A small outdoor robot keeps its control board in a bay under a flat metal lid. This part keeps dust and rain out.

- Seat: a rebate 122.5 x 110 mm, corners of 6.5 mm radius, 2.3 mm deep. The lid closes metal to metal on the rim round it.
- Datum: the middle of the seat's front edge; x runs rearward, z sideways.
- Bay opening: x 7 to 115.5, z ±48.5, corners of 6.5 mm radius. It must stay open for access.
- Ten M3 lid screws pass through the seat at x 3.5, z ±20; x 35, 80 and 105, z ±52; x 119, z ±38.
- The lid is 2 mm aluminium, opened for service and closed again on the same part.
- IP54, outdoors.
- 200 a year.

The lid stops on the rim, so the gasket's thickness alone sets the squeeze. I take 3 mm in the 2.3 mm seat: 0.7 / 3 = 23%. Soft silicone, 40 Shore A, suits a thin lid that is held only at its screws, and it recovers when the lid is opened.

Rubber keeps its volume, so it needs somewhere to spread. The outline is 0.2 mm smaller than the seat all round, and the inner edge is free towards the bay.

The opening follows the bay exactly. That leaves a band 6.3 mm wide at the sides and 6.8 at the ends. The screw holes are 3.2 mm, close to the screws, because the band is narrow there: 1.9 mm of unbroken rubber remains between each hole and the bay, and that strip does the sealing.

It is a flat shape with one thickness, so it is cut from sheet with a steel-rule die, which is cheap enough for 200 a year.

The model, in build123d:

```python
"""Lid gasket.

The brief's datum, the middle of the seat's front edge, lies at x = 154, y = 0 here. The brief's z is y here,
and the thickness runs up from z = 0.
"""

from build123d import *

CLOSE_M3 = 3.2
STEP_X = 153
TRAY_Z = 56
TRAY_X = 161
TRAY_END = 269.5
TRAY_INSIDE = 48.5
TRAY_R = 6.5
GASKET_RIM, GASKET_PLAY = 1, 0.2  # the lid closes on a rim round the gasket
LID_GASKET_T = 3
LID_END = 277.5
LID_SCREWS = [(x, s * z) for x, z in ((157.5, 20), (189, 52), (234, 52), (259, 52), (273, 38)) for s in (1, -1)]


def rounded_box(x0, x1, half_width, r):
    with BuildSketch() as plan:
        with Locations(((x0 + x1) / 2, 0)):
            RectangleRounded(x1 - x0, 2 * half_width, r)
    return plan.sketch


def tray_plan():
    return rounded_box(TRAY_X, TRAY_END, TRAY_INSIDE, TRAY_R)


def lid_seat(play=0):
    inset = GASKET_RIM + play
    return rounded_box(STEP_X + inset, LID_END - inset, TRAY_Z - inset, TRAY_R - play)


plan = lid_seat(GASKET_PLAY)
thickness = LID_GASKET_T
holes = LID_SCREWS
d = CLOSE_M3
opening = tray_plan()

with BuildPart() as piece:
    with BuildSketch():
        add(plan)
        if opening:
            add(opening, mode=Mode.SUBTRACT)
        with Locations(*holes):
            Circle(d / 2, mode=Mode.SUBTRACT)
    extrude(amount=thickness)

result = piece.part
```
